- The upright cover of a robot vacuum's charging dock.
- Datum: the floor under the docked robot's middle; x toward the dock.
- Robot: round, 163 mm radius at its bumper.
- Base plate: top at 4.2 mm, with a tongue that reaches under the robot's nose. Two towers at (203, ±44), with tops at 57 mm, carry a 1.6 mm circuit board; 3 mm tapping screws come up through them. A light baffle under the board needs 2.6 mm screws at (192, ±20).
- Signal lens: 14 mm spigot, shoulder at (186.5, 0), 94 mm high. Lamp: 3 mm, at (186, -29). Infrared lamp: 3 mm, under the lens on its axis, with its flange against a seat 86.2 mm high.
- Infrared window: 76 x 16 mm, facing the robot, centred 54 mm high.
- Charging socket: 8 mm thread, at (174.8, -85.4), 11 mm high, facing sideways; its nut is inside.
- Two contact strips, 8 x 0.3 mm, leave along the base at ±17 degrees.
- Room: 230 wide, 110 deep, 115 mm high.
- 60,000 a year.

The housing is a 2 mm ABS shell, open below. Its front is hollow and follows the robot's rim, about 6 mm clear of the bumper in the middle. It is about 198 mm wide at the foot and narrows upward, which gives a broad stand and natural draft.

Two bosses hang from the roof to 58.6 mm, exactly the board's upper face. The same two screws therefore clamp base, board and housing. Two smaller bosses take the baffle's screws.

A 20 mm collar on the roof seats the lens, and a small boss beside it holds the lamp. The window lies in a shallow rebate round a smaller opening, so it is glued flush from outside. This opening is the only one that needs a slide in the mould.

The socket's slot and the two contact notches are open at the foot, so the mould's main halves form them. The socket sits in a recess, which gives it and its nut flat faces to clamp. The pad that carries the nut's flat narrows toward the foot by 0.7 degrees, on its inner face and its flanks, and the wall is 2 mm thick at the socket's middle. A pad parallel to the recess would stand about 0.2 mm further in at the foot than at its top and catch on the mould's core. The two flats are therefore 1.4 degrees out of parallel, and socket and nut bear first at their upper edges, so the nut is tightened only until the socket sits firm.

The part in build123d (millimetres):

```python
"""Dock housing."""

import math
from functools import cache
from build123d import *

WALL, THIN, DRAFT = 2.0, 1.6, 0.7
BOSS = 5.6
PILOT = 2.05
BOSS_3 = 6.4
PILOT_3 = 2.35
PCB = 1.6
LEAD_IN = 0.3
COLLAR = 20
LENS_SPIGOT = 14
PAD_BEARING = 17
DOCK_FOOT = 4.2
DOCK_TILT = 0.15
DOCK = [(DOCK_FOOT, 221, 73.6, 142, 102, 165.5), (11, 220.8, 72.6, 148.5, 97, 167), (24, 220.4, 70.5, 153, 90.5, 168), (44, 220, 67.8, 156.5, 82, 168.6), (66, 219.4, 64.5, 164.5, 71.5, 169.4),
        (81, 219, 62.2, 171, 64.5, 170.6), (87.5, 218.3, 61, 174, 61.5, 172), (90.5, 216.5, 59, 176.6, 59, 174.4), (91.5, 213, 55.4, 180, 55.4, 178)]
DOCK_TURRET, DOCK_TURRET_Z, DOCK_LAMP, LAMP_Z, BEACON_Z = 186.5, 94, (186, -29), 87, 86.2
DOCK_WINDOW = (38, 46, 62)
DOCK_LIP, DOCK_LIP_W = [(126.3, 83.2, 1.2), (132.5, 88.4, 2), (141, 90.6, 3.6), (152, 92, 8)], 4  # each wing runs out into a lip along the tongue: x, y and height
DOCK_JACK, DOCK_JACK_TURN = (174.8, -85.4, 11), 19  # barrel socket 5.5 x 2.1, square to the side wall
DOCK_SCREWS = [(203, 44), (203, -44)]
DOCK_BOARD_Z = 57
BAFFLE_SCREWS = [(192, 20), (192, -20)]
LEAF_W = 8
LEAF_T = 0.3
LEAF_SCREW = 174
CUT, SIDES = Mode.SUBTRACT, (1, -1)  # left and right


def polar(r, bearing, x=0, y=0):
    return x + r * math.cos(math.radians(bearing)), y + r * math.sin(math.radians(bearing))


def lean(height, draft=DRAFT):
    return abs(height) * math.tan(math.radians(draft))


def bore(at, d, mouth, end, taper=0.0):
    """A round hole with a lead-in at its mouth."""
    way = math.copysign(1, end - mouth)
    side = [(0, mouth), (d / 2 + LEAD_IN, mouth), (d / 2, mouth + way * LEAD_IN), (d / 2 - taper, end), (0, end)]
    return Solid.revolve(Face(Wire.make_polygon([(at[0] + r, at[1], z) for r, z in side])), 360, Axis((*at, 0), (0, 0, 1)))


def pilot(at, d, mouth, end):
    """The drafted hole for a tapping screw."""
    return bore(at, d, mouth, end, lean(end - mouth))


def post(at, d, root, tip):
    """A drafted round boss or core, d across at its tip."""
    return Solid.make_cone(d / 2 + lean(tip - root), d / 2, abs(tip - root), Plane((*at, root), x_dir=(1, 0, 0), z_dir=(0, 0, tip - root)))


def box(x0, x1, y0, y1, z0, z1):
    return Solid.make_box(abs(x1 - x0), abs(y1 - y0), abs(z1 - z0), Plane((min(x0, x1), min(y0, y1), min(z0, z1))))


def block(x0, x1, y0, y1, root, tip, r=0.0):
    """A drafted rib, pad or core with corners of radius r, of these sizes at its tip."""
    def outline(z, grow):
        w, h = abs(x1 - x0) + 2 * grow, abs(y1 - y0) + 2 * grow
        face = Face.make_rect(w, h, Plane(((x0 + x1) / 2, (y0 + y1) / 2, z)))
        return (face.fillet_2d(r + grow, face.vertices()) if r else face).outer_wire()
    return Solid.make_loft([outline(root, lean(tip - root)), outline(tip, 0)], ruled=True)


def hull(circles, z, grow=0.0):
    """The belt round circles (x, y, r), which are listed anticlockwise."""
    ways = [math.degrees(math.atan2(b[1] - a[1], b[0] - a[0]) - math.acos((a[2] - b[2]) / math.dist(a[:2], b[:2]))) for a, b in zip(circles, circles[1:] + circles[:1])]
    on = lambda c, way: (*polar(c[2] + grow, way, c[0], c[1]), z)
    edges = []
    for k, c in enumerate(circles):
        come, go = ways[k - 1], ways[k - 1] + (ways[k] - ways[k - 1]) % 360
        edges += [Edge.make_three_point_arc(on(c, come), on(c, (come + go) / 2), on(c, go)), Edge.make_line(on(c, go), on(circles[(k + 1) % len(circles)], go))]
    return Wire(edges)


def notch(width, z, depth):
    """A U that is open above, cut along x through a wall at the origin."""
    return Solid.extrude(Face(Plane.YZ.offset(-depth / 2) * hull([(0, z, width / 2), (0, z + 50, width / 2 + lean(50))], 0)), (depth, 0, 0))


def shifted(points, by, closed=False):
    """Points moved to the right of their direction of travel; by is one distance or one for each."""
    out = []
    for k, p in enumerate(points):
        a, b = (points[k - 1], points[(k + 1) % len(points)]) if closed else (points[max(k - 1, 0)], points[min(k + 1, len(points) - 1)])
        ways = [Vector(q[1] - o[1], o[0] - q[0]).normalized() for o, q in ((a, p), (p, b)) if o != q]
        way = sum(ways[1:], ways[0]).normalized() * (by[k] if isinstance(by, list) else by)
        out.append((p[0] + way.X, p[1] + way.Y))
    return out


def hollowed(outside, room):
    """A shell from its outside and its room, which stand on one plane and meet nowhere else."""
    (*outer, foot), (*inner, mouth) = (sorted(s.faces(), key=lambda f: -max(v.Z for v in f.vertices())) for s in (outside, room))
    return Solid(Shell([*outer, *inner, Face(foot.outer_wire(), [mouth.outer_wire()])]))


def faired(rows, steps=3):
    """More rows, on a cubic spline through the given ones: a loft through a few uneven sections bulges."""
    columns = []
    for values in zip(*rows):
        bends = [0.0] * len(values)
        for _ in range(20):
            for k in range(1, len(values) - 1):
                bends[k] = (6 * (values[k - 1] - 2 * values[k] + values[k + 1]) - bends[k - 1] - bends[k + 1]) / 4
        at = lambda k, t: values[k] * (1 - t) + values[k + 1] * t - t * (1 - t) * (bends[k] * (2 - t) + bends[k + 1] * (1 + t)) / 6
        columns.append([at(k, n / steps) for k in range(len(values) - 1) for n in range(steps)] + [values[-1]])
    return list(zip(*columns))


def dock_section(row, wall=0.0):
    """Four sides with soft corners; the front is hollow, and the upper rows fall toward the back."""
    z, back, half, tip_x, tip_y, middle = row
    corners = [Vector(back, -half), Vector(back, half), Vector(tip_x, tip_y), Vector(2 * middle - tip_x - 5 * (middle - tip_x) / 28, 0), Vector(tip_x, -tip_y)]
    ways = [(b - a).normalized() for a, b in zip(corners, corners[1:] + corners[:1])]
    inward = [Vector(-w.Y, w.X) for w in ways]
    corners = [c + (inward[k - 1] + inward[k]) * (wall / (1 + inward[k - 1].dot(inward[k]))) for k, c in enumerate(corners)]
    lift = lambda p: Vector(p.X, p.Y, z - DOCK_TILT * (p.X - DOCK_TURRET + 6) * max(z - DOCK_FOOT, 0) / (DOCK[-1][0] - DOCK_FOOT))
    ends = {k: (corners[k] - ways[k - 1] * cut, corners[k] + ways[k] * cut) for k, cut in ((0, 6 - wall), (1, 6 - wall), (2, 13 - 2 * wall), (4, 13 - 2 * wall))}
    edges = []
    for k, n in ((0, 1), (1, 2), (2, 4), (4, 0)):
        between = corners[3] if k == 2 else (ends[k][1] + ends[n][0]) / 2
        edges += [Edge.make_bezier(*map(lift, (ends[k][0], corners[k], ends[k][1]))), Edge.make_bezier(*map(lift, (ends[k][1], between, ends[n][0])))]
    return Wire(edges)


@cache
def dock_skin(wall=0.0):
    """The housing's outside, or with wall its room, which is open below."""
    rows = [(z - wall * min(max((z - 80) / 10, 0), 1), *rest) for z, *rest in DOCK]
    return Solid.make_loft([dock_section(row, wall) for row in faired(rows)])


def dock_top(x):
    return DOCK[-1][0] - DOCK_TILT * (x - DOCK_TURRET + 6)


def dock_pane(grow, start=150, end=180):
    half, z0, z1 = DOCK_WINDOW
    with BuildPart() as pane:
        with BuildSketch(Plane.YZ.offset(start)):
            with Locations((0, (z0 + z1) / 2)):
                RectangleRounded(2 * (half + grow), z1 - z0 + 2 * grow, 5 + grow)
        extrude(amount=end - start)
    return pane.part


JACK_BAY = Pos(*DOCK_JACK[:2]) * Rot(0, 0, DOCK_JACK_TURN)


def jack_bay(wall=0.0):
    """The recess round the dock's socket, or with wall the flat behind it."""
    foot, top = DOCK_FOOT - 2, DOCK_JACK[2] + (24 if wall else 7)
    root, tip = (top, foot) if wall else (foot, top)  # the recess widens toward the foot and the pad narrows, so the mould draws out of both
    return block(-8.5 - wall, 8.5 + wall, -30, wall - lean(tip - DOCK_JACK[2]), root, tip).moved(JACK_BAY)


def leaf_notches():
    return [box(160, LEAF_SCREW - 2.5, -LEAF_W / 2 - 0.3, LEAF_W / 2 + 0.3, 0, DOCK_FOOT + LEAF_T + 0.5).rotate(Axis.Z, s * PAD_BEARING) for s in SIDES]


def dock_lip():
    sections, path = [], [(x, y) for x, y, high in DOCK_LIP]
    for (x, y, high), left, right in zip(DOCK_LIP, shifted(path, -DOCK_LIP_W / 2), shifted(path, DOCK_LIP_W / 2)):
        at = lambda t, z: (left[0] + t * (right[0] - left[0]), left[1] + t * (right[1] - left[1]), DOCK_FOOT + z)
        crown = [at(0.05, high - 0.7), at(0.5, high), at(0.95, high - 0.7)]
        sections.append(Wire([Edge.make_three_point_arc(*crown), *Wire.make_polygon([crown[2], at(1, 0), at(0, 0), crown[0]], close=False).edges()]))
    return Solid.make_loft(sections) - dock_skin(0.97)


with BuildPart() as housing:
    add(hollowed(dock_skin() + post((DOCK_TURRET, 0), COLLAR, 84, DOCK_TURRET_Z), dock_skin(WALL) - jack_bay(WALL)))
    add([dock_lip(), dock_lip().mirror(Plane.XZ)])
    add([jack_bay(), notch(8.2, -DOCK_JACK[2], 8).moved(JACK_BAY * Rot(180, 0, 90))], mode=CUT)
    add(dock_pane(-1.5), mode=CUT)
    add(dock_pane(0.15) - dock_skin(1.1), mode=CUT)
    # Bosses for the base, the board and the two lamps
    screws, turret = [(p, BOSS_3, PILOT_3) for p in DOCK_SCREWS] + [(p, BOSS, PILOT) for p in BAFFLE_SCREWS], (DOCK_TURRET, 0)
    add([post(p, d, dock_top(p[0]) - 1, DOCK_BOARD_Z + PCB) for p, d, hole in screws] + [post(DOCK_LAMP, BOSS, dock_top(DOCK_LAMP[0]) - 1, LAMP_Z), post(turret, LENS_SPIGOT + 3.4, dock_top(DOCK_TURRET), BEACON_Z)])
    holes = [pilot(p, hole, DOCK_BOARD_Z + PCB, dock_top(p[0]) - 3) for p, d, hole in screws]
    holes += [pilot(turret, LENS_SPIGOT + 0.2, DOCK_TURRET_Z, BEACON_Z + THIN), bore(turret, 3.1, BEACON_Z, DOCK_TURRET_Z), bore(DOCK_LAMP, 3.1, LAMP_Z, 95)]
    add(holes + leaf_notches(), mode=CUT)

result = housing.part
```
